- Two identical pieces, joined face to face in the plane of the balls (z = 0), keep the balls of a greased bearing evenly apart.
- 200,000 pieces a year.
- Balls: ten of 6.35 mm, evenly spaced on a 36.5 mm circle. They must turn freely.
- Inside neighbour: the inner ring's land, 32.5 mm in diameter.
- Outside neighbour: the outer ring's shoulder, 40.5 mm in diameter.
- Sideways: a standing rubber seal begins at z = 4.3 on each side.
- Motion: it circles at 0.41 of the shaft's speed, so up to about 1,240 rpm, and must touch neither ring nor seal.
- Load: only the small pushes between balls. It goes in after the balls are spaced and is never opened again.

The load is slight and the number large, so the half is pressed from soft DC01 strip, 0.46 mm thick throughout.

Each pocket is part of a sphere of 3.325 mm radius, 0.15 mm clear of the ball. Its back reaches z = 3.79 mm, about 0.5 mm short of the seal. The ring runs from 33.5 to 39.5 mm in diameter, which leaves 0.5 mm to the land and to the shoulder.

Rivets of 1 mm join the halves, one between each two pockets, in 1.1 mm holes. Space is tight there. With a 1.2 mm bend beside the pocket, the flat ends 1.01 mm from the rivet's centre, and a 1.75 mm head needs 0.875 mm.

Waving the blank draws its edges inward unevenly. The outside is therefore trimmed, the holes are pierced and the bore is shaved after pressing. Both halves come from the same tools.

CAD program (CadQuery, mm):

```python
"""Cage half."""

from math import asin, cos, sin, sqrt
import cadquery as cq

BALL_D, BALLS, PITCH_D = 6.35, 10, 36.5
CAGE_T, CAGE_W, CAGE_BEND_R = 0.46, 3, 1.2
POCKET_R = BALL_D / 2 + 0.15
RIVET_HOLE_D = 1.1
trimmed = True

reach = POCKET_R + CAGE_T + CAGE_BEND_R  # from the ball's centre to the centre of the bend
foot = sqrt(reach ** 2 - (CAGE_T + CAGE_BEND_R) ** 2)
wrap = asin(foot / reach)


def dome(r, angle):
    """Point on an arc about the ball's centre, by its angle from the top."""
    return r * sin(angle), r * cos(angle)


def bend(r, angle):
    """Point on an arc about the centre of the bend, by its angle from the bottom."""
    return foot - r * sin(angle), CAGE_T + CAGE_BEND_R - r * cos(angle)


pocket = (
    cq.Workplane("XZ")
    .moveTo(0, POCKET_R)
    .threePointArc(dome(POCKET_R, wrap / 2), dome(POCKET_R, wrap))
    .threePointArc(bend(CAGE_BEND_R + CAGE_T, wrap / 2), (foot, 0))
    .lineTo(foot, CAGE_T)
    .threePointArc(bend(CAGE_BEND_R, wrap / 2), dome(POCKET_R + CAGE_T, wrap))
    .threePointArc(dome(POCKET_R + CAGE_T, wrap / 2), (0, POCKET_R + CAGE_T))
    .close()
    .revolve(360, (0, 0, 0), (0, 1, 0))
)
pockets = (
    cq.Workplane("XY")
    .polarArray(PITCH_D / 2, 90, 360, BALLS)
    .eachpoint(lambda loc: pocket.val().moved(loc))
)

half = (
    cq.Workplane("XY")
    .circle(PITCH_D / 2 + 2 * foot)
    .polarArray(PITCH_D / 2, 90, 360, BALLS)
    .circle(foot)
    .extrude(CAGE_T)
    .union(pockets)
)
if trimmed:
    band = (
        cq.Workplane("XY")
        .circle((PITCH_D + CAGE_W) / 2)
        .circle((PITCH_D - CAGE_W) / 2)
        .polarArray(PITCH_D / 2, 90 + 180 / BALLS, 360, BALLS)
        .circle(RIVET_HOLE_D / 2)
        .extrude(BALL_D, both=True)
    )
    half = half.intersect(band)

result = half
```
